A motor's power cable enters through a hood on top of the housing. The datum is the midpoint between the hood's screws on the housing's flat; x is rearward, z up, in mm.

- M2.5 x 10 screws at y = ±11.3 run in metal sleeves 3.5 across and 5 long, which stand on the flat.
- The 6.8 cable leaves straight forward through a rubber grommet made for an 8 hole.
- A four-pole plug, 14.4 x 4, stands at x = 1.1 and rises 2.5 above the flat. Its 1.7 cores turn from upright to forward.
- A ring 4 long and 10 across its ears is crimped on the cable inside. The hood is filled with resin while upside down.
- A sponge gasket 1.5 thick needs squeezing to 1.
- Another hood begins at x = 12. Height is at most 20.
- Mains voltage inside; housing at 100 °C.
- 20,000 a year.

Heat and mains voltage call for a flame-retardant, glass-filled nylon. PA6-GF30 V0 moulds the hood as one open shell with 1.4 mm walls and 1° of draft, and the shell is also the mould for its resin. The walls thin to 1.07 mm round the screw pockets and to 0.76 mm outside the sleeves.

It is 22 mm long, 28 wide and 13.4 high. The cable hole's centre is 6.8 mm up, so the cores have height to bend over above the plug. Sides and back slant in above 6.3 mm, where the room isn't needed.

Two pockets, open to the sides, bring the screw heads down to 5.05 mm. The sleeves are 5 mm long, so each screw nips the plastic by 0.05 mm and then stops on metal; the nylon can't be crushed.

A rebate 1 mm high inside the 0.8 mm rim holds the gasket. The rim closes on the housing, so the squeeze doesn't depend on the screws' torque.

CAD program (CadQuery, mm):

```python
"""Power hood."""

import math
import cadquery as cq

MOULD_DRAFT = 1
HOOD_W, HOOD_TOP_W, HOOD_WALL, HOOD_SCREW_Y, POCKET_D = 28, 21.5, 1.4, 11.3, 5.4
POWER_FRONT = -15.5
POWER_BACK = 6.5
POWER_H = 13.4
POWER_EAVE = 6.3
POWER_EXIT_H = 6.8
GASKET_GAP = 1
RIM_T = 0.8
SLEEVE_HOLE = 3.7
SLEEVE_L = 5
HOOD_NIP = 0.05
HOOD_SEAT = SLEEVE_L + HOOD_NIP
POWER_D = 6.8
GROMMET_WALL = 0.6
GROMMET_LIP = 1
STRAIN_AT = HOOD_WALL + 0.15 + GROMMET_LIP
EXIT_DEPTH = STRAIN_AT + 1


def polar(r, degrees):
    return r * math.cos(math.radians(degrees)), r * math.sin(math.radians(degrees))


def power_plan(inset=0):
    return (
        cq.Sketch()
        .push([((POWER_FRONT + POWER_BACK) / 2, 0)])
        .rect(POWER_BACK - POWER_FRONT - 2 * inset, HOOD_W - 2 * inset)
        .reset()
        .vertices(">X")
        .fillet(2.4 - inset)
        .reset()
        .vertices("<X")
        .fillet(0.8)
        .reset()
    )


POWER_EXIT_PLANE = cq.Plane(origin=(POWER_FRONT, 0, POWER_EXIT_H), xDir=(0, 1, 0), normal=(1, 0, 0))


def hood_body(inset=0):
    """The outside of a hood, or with inset its room: sides and back slant in above the eave, round two screw pockets."""
    top = POWER_H - inset
    slant = (HOOD_W - HOOD_TOP_W) / 2
    lean = slant / (POWER_H - POWER_EAVE)
    body = cq.Workplane("XY").placeSketch(power_plan(inset)).extrude(top, taper=MOULD_DRAFT)
    for reach, angle in ((HOOD_W / 2, 90), (HOOD_W / 2, -90), (POWER_BACK, 0)):
        slope = cq.Plane(
            origin=(*polar(reach, angle), POWER_EAVE),
            xDir=(*polar(1, angle + 90), 0),
            normal=(*polar(1, angle), lean),
        )
        body = body.cut(cq.Workplane(slope).workplane(offset=-inset).rect(100, 100).extrude(50))
    if not inset:
        body = body.faces(">Z").edges().fillet(0.4)
    pocket_w = POCKET_D + 1.4 * inset
    pockets = (
        cq.Workplane("XY", origin=(0, 0, 0 if inset else HOOD_SEAT))
        .pushPoints([(0, HOOD_SCREW_Y + 3), (0, -HOOD_SCREW_Y - 3)])
        .slot2D(6 + pocket_w, pocket_w, 90)
        .extrude(top + 1, taper=-MOULD_DRAFT)
    )
    return body.cut(pockets)


def hood_room():
    """The hollow of a hood, with the rebate for its gasket."""
    rebate = cq.Workplane("XY").placeSketch(power_plan(RIM_T)).extrude(GASKET_GAP, taper=MOULD_DRAFT)
    return hood_body(HOOD_WALL).union(rebate)


screw_holes = (
    cq.Workplane("XY")
    .pushPoints([(0, HOOD_SCREW_Y), (0, -HOOD_SCREW_Y)])
    .circle(SLEEVE_HOLE / 2)
    .extrude(POWER_H + 1, both=True)
)
cable_exit = cq.Workplane(POWER_EXIT_PLANE).circle(POWER_D / 2 + GROMMET_WALL).extrude(EXIT_DEPTH)

result = hood_body().cut(hood_room()).cut(screw_holes).cut(cable_exit)
```
